A camera cradle tilts between a motor on one side and a ball bearing, 8 x 16 x 5 mm, on the other; this piece holds the bearing. Taking the tilt axis as datum, a 2 mm mounting plate lies 15 mm above it, with M3 clearance holes 12.5 mm ahead and behind, 5 mm outboard of the bearing's inboard face. A tube end stands 19 mm behind the axis and limits the room. A sensor lead leaves outboard through the bearing's centre. The load is 20 N in a hard landing, and 40 are wanted a year.

At 20 N the load hardly matters; what counts is that the bearing sits square and on the axis. I mill a 6061 block, 33 x 30 x 10 mm, with the bore at its centre, so its top face meets the plate 15 mm up. Half its length is 16.5 mm, which keeps it 2.5 mm off the tube's end.

The seat is bored 5 mm deep and 0.01 mm under the bearing's 16 mm, for a light press fit, with a 0.4 mm lead-in. Behind it a 14 mm hole leaves a 1 mm shoulder for the outer ring, clears the inner one and lets the lead out.

Two M3 holes are tapped 8 mm deep from the mounting face in a jig. They stand about 4 mm clear of the bearing seat.

The model, in CadQuery:

```python
"""Idler block. The origin lies on the tilt axis, in the bearing's inboard face; Z points inboard, and -Y up to the mounting plate."""

import cadquery as cq

M3 = 3
PITCH = {M3: 0.5}
TAP_DEPTH, TAP_RUN_OUT = 8, 2
LEAD_IN = 0.4
SEAT_N7 = 0.01
CLAMP_H = 15
IDLER_BLOCK = (33, 2 * CLAMP_H, 10)
IDLER_SCREWS = 25
IDLER_BEARING = (8, 16, 5)
IDLER_SHOULDER = 14


def either_side(apart):
    return (-apart / 2, apart / 2)


def tap(body, mouths, d=M3, depth=TAP_DEPTH):
    """Blind tapped holes, each down from a plane, with the tap drill's run-out."""
    thread = mouths.circle(d / 2).extrude(-depth)
    drill = mouths.circle((d - PITCH[d]) / 2).extrude(-(depth + TAP_RUN_OUT))
    return body.cut(thread).cut(drill)


_, seat, depth = IDLER_BEARING
block = (
    cq.Workplane("XY", origin=(0, 0, -IDLER_BLOCK[2]))
    .box(*IDLER_BLOCK, centered=(True, True, False))
    .faces(">Z")
    .workplane()
    .cboreHole(IDLER_SHOULDER, seat - SEAT_N7, depth)
    .faces(">Z")
    .edges("%CIRCLE")
    .chamfer(LEAD_IN)
)
screws = cq.Workplane("XZ", origin=(0, -CLAMP_H, -IDLER_BLOCK[2] / 2)).pushPoints(
    [(x, 0) for x in either_side(IDLER_SCREWS)]
)

result = tap(block, screws)
```
